Core of a throwing wheel in a ball launcher. Measure lengths from the wheel's middle plane and radii from its axis.

- Tyre: soft polyurethane foam, 48 mm across and 10 mm wide, foamed directly round this part. It may reach in to a radius of 11.5 mm. Don't count on the foam sticking.
- Bush on the motor shaft: knurled brass, 6 mm across, with an 8 mm collar that ends 4 mm from the middle plane.
- Motor: held by two screws 8 mm either side of the axis. Their 5 mm heads come to 3.9 mm from the middle plane, and must be reachable with the wheel in place.
- The motor has air openings in its face and runs warm; the wheel should help to cool it.
- 16,000 rpm, 8.5 mN m, about 12 N of side load from each ball.
- 40,000 a year.

At 16,000 rpm the tyre pulls outward, and the foam may not bond. So the rim has a T section: 32 mm across and 4 mm wide on a web of 1.5 mm. The foam closes round it on both sides and can't come off without tearing. But on a rim and web that were smooth all round it could turn: where the foam hasn't bonded, only friction would carry the 8.5 mN m, or 0.53 N at the rim. So the web has eight through holes of 2 mm, evenly spaced 13 mm from the axis, which the foam fills. They are turned so that none lies in line with a screw hole or a vane.

The boss is 10 mm across and 8 mm long, and stops on the bush's collar. Its bore is 0.08 mm tighter than the knurled shank. PA6 is tough enough for that press fit and for the warmth of the motor.

Two holes of 5.5 mm, 8 mm from the axis, let a driver in and the 5 mm screw heads out. Between them stand four vanes on each face, which pump air outward and draw it through the motor. They end 3 mm from the middle plane, 0.9 mm clear of the screw heads.

The part is the same on both faces, so the mould parts in the middle of the web.

The model, in FreeCAD:

```python
"""Wheel hub. Its vanes pump the cooling air. The motor's screws come out through its two holes; a push on the shaft then drives the motor out and strips the hub off against the wall that the motor was screwed to."""

import FreeCAD as App
import Part
from FreeCAD import Vector

RIM_R = 16
WHEEL_W = 10
RIM_T, RIM_W, HOOK_R, WEB_T, HUB_BOSS, HUB_L = 1.5, 4, 11.5, 1.5, 10, 8  # the tyre reaches round the rim and in to HOOK_R
BUSH_D = 6
MOTOR_SCREW = 8
KEYS, KEY_D = 8, 2  # holes in the web, which the foam fills so that the tyre can't turn on the hub

Z = Vector(0, 0, 1)
bore_r = BUSH_D / 2 - 0.04

# half of the section, from the rim in to the chamfered bore
half = [(RIM_R, RIM_W / 2), (RIM_R - RIM_T, RIM_W / 2), (RIM_R - RIM_T, WEB_T / 2), (HUB_BOSS / 2, WEB_T / 2),
        (HUB_BOSS / 2 - 0.1, HUB_L / 2), (bore_r + 0.4, HUB_L / 2), (bore_r, HUB_L / 2 - 0.4)]
points = [Vector(x, 0, -z) for x, z in half] + [Vector(x, 0, z) for x, z in reversed(half)]
hub = Part.Face(Part.makePolygon(points + points[:1])).revolve(Vector(0, 0, 0), Z, 360)

vane = Part.makeBox(HOOK_R - HUB_BOSS / 2, 1.2, HUB_L - 2, Vector(HUB_BOSS / 2 - 1, -0.6, 1 - HUB_L / 2))
hub = hub.multiFuse([vane.rotated(Vector(0, 0, 0), Z, 45 + 90 * i) for i in range(4)]).removeSplitter()

holes = [Part.makeCylinder(2.75, WHEEL_W, Vector(x, 0, -WHEEL_W / 2)) for x in (-MOTOR_SCREW, MOTOR_SCREW)]
key = Part.makeCylinder(KEY_D / 2, WHEEL_W, Vector((HOOK_R + RIM_R - RIM_T) / 2, 0, -WHEEL_W / 2))  # midway between the tyre's inner edge and the rim
holes += [key.rotated(Vector(0, 0, 0), Z, (180 + 360 * i) / KEYS) for i in range(KEYS)]
hub = hub.cut(holes)

result = hub
Part.show(result)
```
